- Job: steady a drive pinion where it passes through the hull wall of a pool robot.
- Datum: pinion axis; h outward from the hull's side face, mm.
- Hull: a bore of 19 diameter at its mouth, h 8, narrowing inward at 0.6° a side. The wall's inner face is at h -4.2.
- Pinion: acetal. Its hub is 15.2 diameter at h 11 and narrows inward at the same angle. Its teeth run from h 11 to 19.
- Load: up to 77 N across the axis at the teeth, at 110 rpm. The motor's bearings share it.
- Runs flooded with pool water, without grease.
- Yearly need: 40,000.

At this speed and without grease, I keep the acetal hub off another acetal surface. HDPE slides well on it in water and absorbs almost none, so the fit holds.

The bush is 13.5 mm long. The peak load gives a mean pressure of 77 / (13.5 × 15) = 0.38 MPa, at a sliding speed of 0.09 m/s. The overhung teeth load the outer end more than this mean.

Bore and outside both follow the 0.6° taper. That leaves an even wall of about 1.7 mm, 0.25 mm of radial play on the hub and 0.08 mm of press fit in the hull. The tapers also release the part from a simple injection mould.

A 23 mm flange sets the depth against the hull and ends 1 mm short of the pinion's teeth. A chamfer at the inner end starts the press fit.

The part in build123d (millimetres):

```python
"""Pinion bush. Pressed into the tub's wall."""

import math
from build123d import *

DRAFT = 0.6
PINION_H = (11, 19)
PINION_HUB_D = 15
PINION_BUSH_D, PINION_BUSH_H = 19, (-3.5, 8)
TILT = math.tan(math.radians(DRAFT))


def outline(points, z=0):
    """A closed wire through corners (x, y) or (x, y, radius)."""
    ends = []
    for before, p, after in zip(points[-1:] + points[:-1], points, points[1:] + points[:1]):
        at = Vector(p[0], p[1], z)
        if len(p) < 3:
            ends.append((at, None, at))
            continue
        u, v = ((Vector(q[0], q[1], z) - at).normalized() for q in (before, after))
        half = math.radians(u.get_angle(v)) / 2
        ends.append((at + u * (p[2] / math.tan(half)), at + (u + v).normalized() * (p[2] / math.sin(half) - p[2]), at + v * (p[2] / math.tan(half))))
    edges = []
    for (a, mid, b), following in zip(ends, ends[1:] + ends[:1]):
        edges += [Edge.make_three_point_arc(a, mid, b)] if mid is not None else []
        edges += [Edge.make_line(b, following[0])] if (following[0] - b).length > 1e-6 else []
    return Wire(edges)


def sketch(points, z=0, plane=Plane.XY):
    return plane * Face(outline(points, z))


def half_section(points):
    """Radii and heights, ready to revolve about z."""
    return sketch(list(points), 0, Plane.XZ)


(low, seat), top = PINION_BUSH_H, PINION_H[0] - 1
outer, bore = (lambda h: PINION_BUSH_D / 2 + 0.04 - (seat - h) * TILT), (lambda h: PINION_HUB_D / 2 + 0.35 - (PINION_H[0] - h) * TILT)
flange = outer(seat) + 2
with BuildPart() as part:
    revolve(half_section([(bore(low), low), (outer(low) - 0.5, low), (outer(low + 1), low + 1), (outer(seat), seat), (flange, seat), (flange, top), (bore(top) + 0.5, top), (bore(top - 0.5), top - 0.5)]), Axis.Z)

result = part.part
```
